- Clamps the foot of a vertical 20 mm guide rod against a fixed rear jaw. The rod guides a patient lift.
- Datum: the rod's nominal axis.
- The rear jaw is 42 mm high, and its face lies 0.5 mm behind the axis. Its slot for the rod is 24 mm long sideways, with a flat floor 10 mm behind the axis. It has four M5 threads, 17.5 mm to each side and 11 mm above and below its middle. The screws are 30 mm long and come from the front.
- The rod's true place is known only at assembly: up to 2 mm to either side. It must be gripped wherever it stands.
- A neighbouring cap begins 25 mm to one side of the axis.
- The rod pushes fore and aft with up to 350 N.
- Yearly need: 200.

The rod may stand 2 mm off to either side, so a round seat would drag it out of line as the screws close. I mill a slot 20 mm wide across the rod's depth and 24 mm long sideways. Its flat floor presses the rod back wherever it stands.

The cap is a 6061-T6 block, 48 mm wide, 42 mm high and 16.5 mm thick. The width leaves 6.5 mm outside the screw centres and 1 mm to the neighbouring cap. Behind the seat 7 mm of metal remains. The inner face stops 0.5 mm short of the rod's axis, which leaves a 1 mm gap between the jaws, so the screws load the rod and not the faces.

Four M5 screws at about 1.5 kN each, tightened to 1.5 Nm, clamp with 6 kN against a push of 350 N. They must not be tightened much further: each pair pulls with 3 kN, 17.5 mm from the rod's axis, and bends the 7 mm behind the seat with 52.5 Nm. Over the height of 42 mm that gives 153 MPa; 3 kN a screw would give 306 MPa, above the alloy's yield of about 275. Their holes are 5.5 mm, drilled in a jig. The block is tumbled and anodised.

The part in FreeCAD (millimetres):

```python
"""Rod clamp front."""

import FreeCAD as App
import Part
from FreeCAD import Vector

FRAME_PLAY = 2
ROD_D = 20
CLAMP_H, CLAMP_T, CLAMP_JAW, CLAMP_GAP, CLAMP_SCREW_Z, CLAMP_EDGE = 42, 24, 17, 1, 11, 6.5
ROD_SCREW_X = 17.5
CLEAR = {3: 3.4, 4: 4.5, 5: 5.5, 6: 6.6, 8: 9}
PY = Vector(0, 1, 0)
PZ = Vector(0, 0, 1)
SIDES = (1, -1)


def holes(points, way, d, depth):
    return [Part.makeCylinder(d / 2, depth, p, way) for p in points]


def slot(length, width, z):
    """A slot along X, centred on the Z axis."""
    x, r = (length - width) / 2, width / 2
    edges = [
        Part.LineSegment(Vector(-x, -r, z), Vector(x, -r, z)).toShape(),
        Part.Arc(Vector(x, -r, z), Vector(x + r, 0, z), Vector(x, r, z)).toShape(),
        Part.LineSegment(Vector(x, r, z), Vector(-x, r, z)).toShape(),
        Part.Arc(Vector(-x, r, z), Vector(-x - r, 0, z), Vector(-x, -r, z)).toShape(),
    ]
    return Part.Face(Part.Wire(edges))


ROD_CAP_SCREWS = [(s * ROD_SCREW_X, t * CLAMP_SCREW_Z) for s in SIDES for t in SIDES]
screws = ROD_CAP_SCREWS
screw_hole = CLEAR[5]

inner, outer = min(screws)[0] - CLAMP_EDGE, max(screws)[0] + CLAMP_EDGE
piece = Part.makeBox(outer - inner, CLAMP_JAW - CLAMP_GAP / 2, CLAMP_H, Vector(inner, CLAMP_GAP / 2, -CLAMP_H / 2))
corners = [
    e for e in piece.Edges
    if abs(e.CenterOfMass.y - CLAMP_JAW) < 0.01
    and min(abs(e.CenterOfMass.x - inner), abs(e.CenterOfMass.x - outer)) < 0.01
]
piece = piece.makeFillet(1.5, corners)

rod = slot(ROD_D + 2 * FRAME_PLAY, ROD_D, -CLAMP_H).extrude(PZ * (2 * CLAMP_H))
piece = piece.cut(rod)
for hole in holes([Vector(x, 0, z) for x, z in screws], PY, screw_hole, CLAMP_T):
    piece = piece.cut(hole)

result = piece.removeSplitter()
Part.show(result)
```
